Dirt is sucked up into a pool robot's filter basket through a raised slot. When the pump stops, this flap must close the slot so that the dirt stays in.

- The slot is 18 x 140 mm with 5 mm corners, centred at x = 112, y = 0, in a flat plate 2.2 mm thick. The flap lies on top.
- The plate reaches from x = 88 to 125 and to y = ±74.4.
- It has four 4 mm holes at x = 95, y = ±20 and ±60.
- Under the plate is a shaft, about 33 x 145 mm inside and open at its foot, 37 mm down. With the basket out of the robot, fingers reach the holes through it.
- Flow is upward, 8 m³/h, and must open the flap.
- Chlorinated water, sand and leaves; the owner rinses the basket with a hose.
- The flap is fitted from above, by hand and without tools.
- 40,000 a year, two in each robot.

At 8 m³/h the water passes the slot at about 0.9 m/s. Its dynamic pressure of 0.4 kPa on 2,500 mm² gives only about 1 N, so the flap must bend easily. A 1.5 mm sheet of silicone is hinge and seal in one, with no pin for sand to jam.

The sheet is 36 x 148 mm and overlaps the slot by 4 mm at its free edge and both ends. On the hinge side the studs stand 8 mm from the slot's edge, and the rubber between them bends.

Four studs of 4 mm fill the plate's holes. Behind the plate each has a tapering barb, 5.4 mm at its base, which is pulled through and then holds. A plain taper 4 mm long couldn't be pulled by hand: when it fills the hole, its tip stands out under the plate by less than 0.1 mm, and a soft stud that is pushed from above swells and jams. So each barb runs out, where it has narrowed to 3 mm, into a tail of that thickness and 10 mm long, of which 9 mm then stands out for the fingers. The flap is laid in from above and its tails are pulled from below; they can stay on, as they are too short to reach through the slot and hold the flap open. Pressing in silicone suits this shape, because the soft barbs strip out of a plain cavity without slides.

The part in CadQuery (millimetres):

```python
"""Intake flap, drawn upside down: z = 0 is its upper face when fitted, and the studs, which then point down, rise toward +z."""

import cadquery as cq

CARTRIDGE_WALL = 2.2
INTAKE_X = 112
INTAKE = (18, 140)
FLAP_T, PEG_D = 1.5, 4
INTAKE_PEGS = [(95, y) for y in (-60, -20, 20, 60)]
TAIL_D, TAIL_REACH = 3, 13  # the tails' ends lie so far behind the plate; the barbs' taper hides their first 3

x0, x1 = INTAKE_X - 23, INTAKE_X + INTAKE[0] / 2 + 4
studs = INTAKE_PEGS
wall = CARTRIDGE_WALL

rubber = (
    cq.Workplane("XY", origin=((x0 + x1) / 2, 0, 0))
    .rect(x1 - x0, INTAKE[1] + 8)
    .extrude(FLAP_T)
    .edges("|Z")
    .fillet(6)
)
necks = cq.Workplane("XY", origin=(0, 0, FLAP_T)).pushPoints(studs).circle(PEG_D / 2).extrude(wall)

behind = cq.Workplane("XY", origin=(0, 0, FLAP_T + wall)).pushPoints(studs)
barbs = behind.circle((PEG_D + 1.4) / 2).extrude(4, taper=22)
tails = behind.circle(TAIL_D / 2).extrude(TAIL_REACH)  # tails, by which the barbs are pulled through

result = rubber.union(necks).union(barbs).union(tails)
```
